Each leg of a folding baby-bath stand ends in a square-cut steel tube, 20 mm outside with a 1.2 mm wall, and needs a foot that grips wet tiles without marking them. In use the tube leans 33 to 34 degrees from upright, with the centre of its end 14 mm above the floor; a steel washer, 20 mm across with a 10.5 mm bore and 2 mm thick, lies against that end. The foot normally carries 90 N, the stand's own weight included, and 190 N when someone leans on the bath. It must stay on when the stand is lifted and folded, and go on by hand. 120,000 are needed a year.

A ball touches the floor in the same way at any lean, so the foot is a 35 mm ball with a collar, moulded in soft TPE and parted at the ball's equator. The ball's centre lies 4 mm up the tube from its end, which gives the 14 mm height.

The socket grips 27 mm of tube. It is 19.6 mm across, 0.4 mm tight, with six small ribs that bite near the bottom and fade toward the mouth, so the tube starts easily. A 0.8 mm chamfer leads it in.

The socket's floor is 2 mm deeper than the tube's end, to take the washer. The washer spreads the load that the tube's thin edge would otherwise cut into the TPE. Below it, a core 11.5 mm wide and 4.5 mm deep thins the lump at the middle and leaves 7 mm of material under it.

The model, in OpenSCAD:

```openscad
/*
Foot. A ball with a collar. A steel washer lies on the socket's floor, so that the tube's edge can't cut through.

The origin is the ball's centre, and Z points up the tube, whose end is at Z = -4.
*/

$fn = 96;
eps = 0.01;

TUBE_D = 20;
BALL_D = 35;
COLLAR_D = 25;
COLLAR_TOP = 23;
SOCKET_END = 4;
SOCKET_TIGHT = 0.4;
SOCKET_LEAD = 0.8;
GRIP_RIBS = 6;
GRIP_H = 0.3;
GRIP_L = 22;
FOOT_WASHER_T = 2;
FOOT_CORE_D = 11.5;
FOOT_CORE_DEEP = 4.5;

bore = (TUBE_D - SOCKET_TIGHT) / 2;
floor_z = -SOCKET_END - FOOT_WASHER_T;

module collar_profile() {
    r = COLLAR_D / 2 + 0.4;
    r_top = r - COLLAR_TOP * tan(1);
    offset(r = 1) offset(delta = -1)
        polygon([[-r, 0], [r, 0], [r_top, COLLAR_TOP], [-r_top, COLLAR_TOP]]);
}

module body() {
    rotate_extrude()
        intersection() {
            union() {
                circle(d = BALL_D);
                collar_profile();
            }
            translate([0, -BALL_D]) square(2 * BALL_D);
        }
}

module socket() {
    translate([0, 0, floor_z])
        cylinder(r = bore, h = COLLAR_TOP - floor_z + 1);
    // lead-in chamfer at the mouth
    translate([0, 0, COLLAR_TOP - SOCKET_LEAD - eps])
        cylinder(r1 = bore - eps, r2 = bore + SOCKET_LEAD + eps, h = SOCKET_LEAD + 2 * eps);
}

module core() {
    translate([0, 0, floor_z - FOOT_CORE_DEEP])
        cylinder(r1 = FOOT_CORE_D / 2 - FOOT_CORE_DEEP * tan(3), r2 = FOOT_CORE_D / 2,
                 h = FOOT_CORE_DEEP + eps);
}

// ribs that bite on the tube and fade toward the mouth
module ribs() {
    for (i = [0 : GRIP_RIBS - 1])
        rotate([0, 0, 30 + i * 360 / GRIP_RIBS])
            translate([bore - GRIP_H + 1, 0, floor_z - eps])
                cylinder(r1 = 1, r2 = 1 - GRIP_L * tan(1), h = GRIP_L + eps);
}

module foot() {
    difference() {
        body();
        socket();
        core();
    }
    ribs();
}

foot();
```
